- Three of these connect a clutch's steel plate to its hub; 900,000 a year.
- They carry the torque, up to 33 N m when the clutch slips, and let the plate move 0.5 mm along the shaft. When the current stops they must pull it back toward the hub.
- Hub end: a 4 mm rivet, 21.5 mm from the shaft's axis.
- Plate end: a 4 mm rivet, 36.75 mm from the axis and 70° ahead in the direction of turning.
- Rivet heads are 7 mm across.
- The hub's sleeve, 20 mm in diameter, passes through the middle.
- Engine bay: splash, salt, 120 °C.

The leaf must be stiff along its length and soft across it, which calls for a thin flat strip of spring steel. The rivets are 35.7 mm apart. Because the plate's end leads, torque pulls the leaf straight instead of buckling it.

The line of pull passes 20.8 mm from the axis, so each leaf carries 33,000 / (3 × 20.8) = 530 N. At 12 mm wide and 0.61 mm thick, the section beside a 4.1 mm hole is 4.8 mm², which gives 110 MPa. Moving 0.5 mm over the 28.7 mm between rivet heads adds 3 × 206,000 × 0.61 × 0.5 / 28.7² = 230 MPa of bending.

The ends are full rounds about the holes, so there are no corners to crack. A progressive die pierces and trims the strip and gives it a slight set toward the hub, which holds the plate back at rest. Tumbling removes burrs, and a black coat stops rust.

The part in CadQuery (millimetres):

```python
"""Leaf spring. Drawn flat, as it is riveted; it is stamped with a set toward the hub"""

from math import cos, radians, sin
import cadquery as cq

CUP = (30.5, 43)
COIL_R = sum(CUP) / 2
LEAF_T = 0.61
LEAF_W = 12
RIVET_ANGLE = 60
LEAF_ANGLE = 130
RIVET_HOLE = 4.1
RIVET_R = 21.5


def polar(r, angle):
    return cq.Vector(r * cos(radians(angle)), r * sin(radians(angle)))


LEAF_RUN = (polar(COIL_R, LEAF_ANGLE) - polar(RIVET_R, RIVET_ANGLE)).Length  # from the hub's rivet to the armature's

result = (
    cq.Workplane("XY")
    .pushPoints([(LEAF_RUN / 2, 0)])
    .slot2D(LEAF_RUN + LEAF_W, LEAF_W)
    .pushPoints([(0, 0), (LEAF_RUN, 0)])
    .circle(RIVET_HOLE / 2)
    .extrude(LEAF_T)
)
```
